This plate closes the centre frame of a 5.4 kg octocopter and carries its electronics; 150 are needed a year. Measured from the centre, four arms leave on the diagonals, each with two side plates whose upright tabs, 14 by 2 mm, enter from below at 96 mm out and 26 mm to either side. M3 posts stand under it at 104.5 mm out and 18 mm to either side, and at 87 mm on each diagonal, where a cover is also held. On top come a flight board on a 45 mm square and four receiver masts at 44 mm radius on the main axes, all M3. Signal leads pass through grommets for 22 mm holes, 56 mm out on each diagonal. A warm power board lies below. Each arm brings up to 30 N of lift and 5.3 N·m of bending at 120 mm out, shared with a second plate 20 mm below.

Everything that meets this plate is a hole, a slot or a flat face, so I rout it from 2 mm phenolic laminate, which needs no tooling and doesn't screen the receivers.

Suppose the arm's bending goes wholly into the two plates, whose middles are 22 mm apart. That is 5.3 / 0.022 = 240 N on two tab ends of 2 by 1.7 mm each, or 35 MPa, which the sheet bears. The slots are 0.1 mm larger than the tabs, and their corner reliefs leave the end faces whole.

The outline follows the load: four lobes 54 mm wide reach 120 mm out, and arcs between them cut in to 90 mm. Tongues 68 mm wide run on to 111 mm fore and aft, each with a slot of 27 by 6 mm. A 40 mm hole in the middle lets the power board's heat out. Outer corners are rounded to 2 mm.

CAD program (build123d, mm):

```python
"""Top plate."""

import math
from build123d import *

PLATE = 2
TAB_PLAY, RELIEF_R = 0.1, 0.85  # reliefs let a 1.5 mm cutter clear square corners, and leave the ends of tabs and slots whole
EDGE_R = 2
M3_CLEAR = 3.4
GROMMET_HOLE = 22
ARM_ANGLES = {"front left": -135, "front right": -45, "rear right": 45, "rear left": 135}
LOBE = 120
WAIST = 90
TONGUE_WIDTH = 68
TOP_TONGUE = 111
DOME_SCREW = 87
POSTS = [(104.5, -18), (104.5, 18)]  # along and across an arm
STRAP_SLOT, STRAP_SLOT_Y = (27, 6), 88
ARM_INSIDE = 50
ARM_HALF = ARM_INSIDE / 2 + PLATE
ROOT_TAB = 14
ROOT_TAB_AT = 96
FLIGHT_HOLES = 45
MAST_R, LEAD_HOLE_AT = 44, 56
SIDES = (-1, 1)


def polar(radius, angle):
    return radius * math.cos(math.radians(angle)), radius * math.sin(math.radians(angle))


def circle_of(diameter, count, start=0):
    return [polar(diameter / 2, start + 360 * k / count) for k in range(count)]


def on_arm(angle, along, across=0):
    (a, b), (c, d) = polar(along, angle), polar(across, angle + 90)
    return a + c, b + d


def cut_holes(places, diameter=M3_CLEAR):
    with Locations(*places):
        Circle(diameter / 2, mode=Mode.SUBTRACT)


def cut_mortises(places, length):
    with Locations(*places):
        Rectangle(length + TAB_PLAY, PLATE + TAB_PLAY, mode=Mode.SUBTRACT)
        with GridLocations(length + TAB_PLAY - 2 * RELIEF_R, PLATE + TAB_PLAY, 2, 2):
            Circle(RELIEF_R, mode=Mode.SUBTRACT)


ARMS = list(ARM_ANGLES.values())
POST_PLACES = [on_arm(a, *p) for a in ARMS for p in POSTS]
DOME_PLACES = [on_arm(a, DOME_SCREW) for a in ARMS]
MOUNT_PLACES = [(x * FLIGHT_HOLES / 2, y * FLIGHT_HOLES / 2) for x in SIDES for y in SIDES]
MAST_PLACES = circle_of(2 * MAST_R, 4)
LEAD_HOLES = [on_arm(a, LEAD_HOLE_AT) for a in ARMS]


def centre_outline(tongue):
    """Four arm lobes and two tongues, with what both centre plates share."""
    with BuildSketch() as plate:
        with BuildLine():
            for a in ARMS:
                Line(on_arm(a, LOBE, -ARM_HALF), on_arm(a, LOBE, ARM_HALF))
                ThreePointArc(on_arm(a, LOBE, ARM_HALF), polar(WAIST, a + 45), on_arm(a + 90, LOBE, -ARM_HALF))
        make_face()
        Rectangle(TONGUE_WIDTH, 2 * tongue)
        fillet(plate.vertices(), EDGE_R)
        cut_holes(POST_PLACES + DOME_PLACES)
        cut_mortises([Pos(*on_arm(a, ROOT_TAB_AT, side * (ARM_HALF - PLATE / 2))) * Rot(0, 0, a) for a in ARMS for side in SIDES], ROOT_TAB)
    return plate.sketch


with BuildPart() as plate:
    with BuildSketch():
        add(centre_outline(TOP_TONGUE))
        with Locations((0, -STRAP_SLOT_Y), (0, STRAP_SLOT_Y)):
            RectangleRounded(*STRAP_SLOT, EDGE_R, mode=Mode.SUBTRACT)
        cut_holes(MOUNT_PLACES + MAST_PLACES)
        cut_holes(LEAD_HOLES, GROMMET_HOLE)  # signal leads
        Circle(20, mode=Mode.SUBTRACT)  # lets the power board's heat out
    extrude(amount=PLATE)

result = plate.part
```
